A slab dolly rolls on free wheels, two to each fixed axle. Design that axle. Positions are along it, from the middle of the beam that holds it.

1. The beam has two 3.2 mm walls with outer faces at ±31.75 mm, each with a 15.875 mm bore.
2. The wheels' middle planes lie at −108.6 and +88.0 mm. Their bearings have 15.875 mm bores and must slide on by hand.
3. Set-screw collars, 12.7 mm wide with a 5/16 inch screw at mid-width, keep the wheels on. Their outer faces are at −130.5 and +109.9 mm. A wheel must not come off if a screw slackens a little.
4. When the dolly is rocked to turn, one wheel carries up to 1.92 kN on the long side, or 1.96 kN on the short.
5. The ends must stay inside the tyres, at −149 and +129 mm.
6. Wet slurry.
7. 3,000 a year.

The bearings fix the diameter, so strength has to come from the steel. On the long side the wheel's load acts 78.4 mm from the middle of the beam's wall: 1,920 × 78.4 / 389 mm³ = 387 MPa. Mild steel bar would yield. 42CrMo4, quenched and tempered to 30 HRC, yields near 750 MPa.

The bar is turned to 240.4 mm, so its ends are flush with the collars and well inside the tyres. Ground, then zinc plated against the slurry, it measures 15.83 mm, which leaves 0.045 mm for bearings to slide on.

A groove 7.2 mm wide and 0.6 mm deep lies under each set screw. A slackened screw still catches its edge. The grooves sit outboard of the bearings, where there is no bending. The ends have 1 mm chamfers to lead into the bearings.

The model, in CadQuery:

```python
"""Axle. Stands still in bearings of 5/8 inch bore. The grooves keep a collar on even if its set screw slackens.
Origin: the middle of the end face that lies at -130.5 mm from the beam's middle; z runs along the axle toward the other end."""

import cadquery as cq

INCH = 25.4
LEAD_IN = 0.5  # half the chamfer on the axle's ends
TUBE = 2.5 * INCH
HUB_LENGTH = 2.25 * INCH
HUB_OUT = 6.5  # its outer end, from the wheel's middle plane
BEARING_FLANGE = 1.6
INNER_RING_PROUD = 0.8
AXLE_D = 15.83
AXLE_GROOVE = (7.2, 0.6)  # width and depth, under each collar's set screw
LONG_SPACER = 15 / 16 * INCH
SHORT_SPACER = INCH / 8  # keeps the tyre clear of the thickest slab
COLLAR_WIDTH = INCH / 2
END_PLAY = 0.3  # between collar and bearing
RING_PROUD = BEARING_FLANGE + INNER_RING_PROUD
WHEEL_IN = HUB_LENGTH - HUB_OUT + RING_PROUD
WHEEL_OUT = HUB_OUT + RING_PROUD + END_PLAY
WHEEL_X = (-(TUBE / 2 + LONG_SPACER + WHEEL_IN), TUBE / 2 + SHORT_SPACER + WHEEL_IN)
AXLE_LENGTH = WHEEL_X[1] - WHEEL_X[0] + 2 * (WHEEL_OUT + COLLAR_WIDTH)

width, depth = AXLE_GROOVE
axle = (
    cq.Workplane("XY")
    .circle(AXLE_D / 2)
    .extrude(AXLE_LENGTH)
    .faces("<Z or >Z")
    .edges()
    .chamfer(2 * LEAD_IN)
)
grooves = (
    cq.Workplane("XZ")
    .pushPoints([(AXLE_D / 2, z) for z in (COLLAR_WIDTH / 2, AXLE_LENGTH - COLLAR_WIDTH / 2)])
    .rect(2 * depth, width)
    .revolve(360, (0, 0, 0), (0, 1, 0))
)

result = axle.cut(grooves)
```
